When a pipette's plunger has delivered its measured volume, the thumb should feel a stop, then push 3 mm further to a hard one. The part between these stops slides in the handle's bore, which widens from 16.5 mm at a fixed shoulder to 16.9 mm at 20 mm above it. Heights run from that shoulder, whose hole is 10.6 mm wide. A spring of 1.1 mm wire, 15.4 mm outside, stands on it, 12.5 mm long when fitted, and pushes the part up with 13 N against a nut face at 18.3 mm, open to 13.6 mm across. Calibration turns this nut, which shifts its face, the part and the first stop by up to 0.5 mm either way. The knob comes down through the nut: a 10 mm stem, with a step 13.1 mm across that must land at 14 mm. The push reaches 40 N. We need 20,000 a year, running without grease.

The part is a stepped acetal sleeve, moulded with its two core pins meeting at the inner floor. At rest its foot hangs 3 mm above the shoulder and its rim touches the nut at 18.3 mm, so it is 15.3 mm long. Calibration makes the foot's gap 2.5 to 3.5 mm.

The knob's step lands on the floor inside, 11 mm above the foot. The bore below it is 10.4 to 10.6 mm and passes the stem. The cup above is 13.9 mm wide, so the step enters freely.

The lower tube is 12.6 to 12.8 mm outside, inside the spring's 13.2 mm, and keeps the spring upright. The spring pushes under the wider rim, which runs in the bore with about 0.2 mm a side. At the end of travel the foot meets the shoulder and carries the 40 N straight down the tube, on 36 mm² or 1.1 MPa.

The part in OpenSCAD (millimetres):

```openscad
// Blow-out sleeve. z = 0 is its foot, which at rest hangs 3 mm above the shoulder.
// The _X values are stations along the pipette; the shoulder is at 192.

$fn = 96;

LEAD = 1.25;
STROKE = 10 * LEAD;
BLOW_OUT = 3;
STOP_X = 190;
STOP_T = 2;
KNOB_STEP_X = 218.5;
CAL_X = 214.5;
CAL_SPIGOT = 4.2;
SLEEVE_X = STOP_X + STOP_T + BLOW_OUT;
SLEEVE_FLOOR_X = KNOB_STEP_X - STROKE - 1.5;

floor_z = SLEEVE_FLOOR_X - SLEEVE_X;
top_z = CAL_X - CAL_SPIGOT - SLEEVE_X;

// Revolves (radius, z) about z.
module turned(points) {
    rotate_extrude() polygon(points);
}

module sleeve() {
    turned([
        [5.3, 0],
        [6.3, 0],
        [6.41, floor_z],
        [8.1, floor_z],
        [8.21, top_z],
        [7.05, top_z],
        [6.95, floor_z + 1.5],
        [5.7, floor_z + 1.5],
        [5.2, floor_z + 0.8]
    ]);
}

sleeve();
```
